We need five of these a year: the left side of an indoor bench rig, with a console 190 mm deep and 75 mm high and a narrow tower at its front, 425 mm high. Measure from the case's front lower corner, at the floor's underside.

All panels are 5 mm. The window, 0 to 5 mm deep, and the rear panel, 30 to 35 mm, have notches 50, 60 and 50 mm long, centred 350, 225 and 100 mm up. The window must lift out again; the other panels are cemented. The floor has 30 mm notches centred at 35 and 155 mm. The top panel's 11 mm notch is centred at 17.5 mm. These lengths are nominal: the window's notches are cut with 0.3 mm of play all round each tab, so that it lifts out, and the other panels' 0.2 mm longer. Inside, a shelf strip has two tabs 30 x 8 mm, centred at 75 and 145 mm, and its top must lie 70 mm up; an upright strip has one such tab at 181 mm, 37.5 mm up. A USB socket shows its 10 x 7 mm nose at (25, 29.5) and takes M3 screws 14 mm to either side. Plugging is the main load.

The wall ties every panel together, so it is one L-shaped piece of 5 mm acrylic with the joints cut into its edges. Tabs enter the window, rear panel, top and floor. All but the window are cemented, and these joints square the case without a jig.

The tower's body is 25 mm wide, filling the space between window and rear panel; only its tabs pass through them. The strips' tabs go into closed slots 30.2 x 8.4 mm, with 0.4 mm spare for thick sheet. On the shelf slots all of that lies below the tab, so the upper edge sets the shelf at 70 mm. Cast 8 mm sheet may come up to 1.2 mm over, so the strips' sheet is measured first and taken at 8.3 mm at most.

The socket's window is 10.4 x 7.4 mm. Its screws pass through 3.4 mm holes with seats 6.5 mm across and 2 mm deep on the outside, which sink the heads below the surface. A laser cuts the outline, the slots and the socket's window, because their inner corners must be square and a mill would round them. The two blind seats are counterbored afterwards.

CAD program (CadQuery, mm):

```python
"""Left wall."""

import cadquery as cq

SHEET = 5
CONSOLE_H = 75
WINDOW_H = 350
CHAMBER = 25  # between window and rear panel
CONSOLE_D = 190  # the console reaches back and is the rig's foot: it stands on a slope of 10 degrees, also with the console's lid and rear cover off
WINDOW_D = CHAMBER + 2 * SHEET
FINGERS = [(50, 50), (170, 60), (300, 50)]  # start and length, from the top
FINGER_PLAY = 0.2
FLOOR_TABS, FLOOR_TAB = (35, CONSOLE_D - 35), 30  # middles from the front, length
TOP_TAB = 11
SLOT_PLAY = 0.4  # closed slots take sheet up to 0.4 mm over its nominal thickness
TAPPED_SHEET = 8  # thickness of both strips, which are tapped M3: over two diameters of thread
CLEAT_TAB = 30
M3_CLEAR = 3.4
LEDGE_AT = 110
LEDGE_TABS = 70
PORT_Y = 25
USB_Z = 29.5
USB_WINDOW = (10.4, 7.4)
USB_SCREWS = 28
USB_SEAT_D = 6.5
USB_SEAT_DEEP = 2


def upright_fingers(wall, top):
    """The three fingers of both upright edges."""
    for start, length in FINGERS:
        wall = wall.moveTo(WINDOW_D / 2, top - start - length / 2).rect(WINDOW_D, length).extrude(SHEET)
    return wall


def wall_blank():
    """A side wall, its front edge on x = 0."""
    top = CONSOLE_H + WINDOW_H
    ledge_y = CONSOLE_H - SHEET - (TAPPED_SHEET + SLOT_PLAY) / 2
    wall = (
        cq.Workplane("XY")
        .moveTo(0, SHEET)
        .rect(CONSOLE_D, CONSOLE_H - SHEET, centered=False)
        .extrude(SHEET)
        .moveTo(SHEET, CONSOLE_H)
        .rect(CHAMBER, WINDOW_H - SHEET, centered=False)
        .extrude(SHEET)
    )
    return (
        upright_fingers(wall, top)
        .moveTo(WINDOW_D / 2, top - SHEET / 2)
        .rect(TOP_TAB, SHEET)
        .extrude(SHEET)
        .pushPoints([(x, SHEET / 2) for x in FLOOR_TABS])
        .rect(FLOOR_TAB, SHEET)
        .extrude(SHEET)
        .pushPoints([(LEDGE_AT - LEDGE_TABS / 2, ledge_y), (LEDGE_AT + LEDGE_TABS / 2, ledge_y)])
        .rect(CLEAT_TAB + FINGER_PLAY, TAPPED_SHEET + SLOT_PLAY)
        .cutThruAll()
        .moveTo(CONSOLE_D - SHEET - TAPPED_SHEET / 2, CONSOLE_H / 2)
        .rect(TAPPED_SHEET + SLOT_PLAY, CLEAT_TAB + FINGER_PLAY)
        .cutThruAll()
    )


usb_face = cq.Workplane(cq.Plane(origin=(PORT_Y, USB_Z, 0), xDir=(1, 0, 0), normal=(0, 0, -1)))

result = (
    wall_blank()
    .moveTo(PORT_Y, USB_Z)
    .rect(*USB_WINDOW)
    .cutThruAll()
    .copyWorkplane(usb_face)
    .rarray(USB_SCREWS, 1, 2, 1)
    .cboreHole(M3_CLEAR, USB_SEAT_D, USB_SEAT_DEEP)
)
```
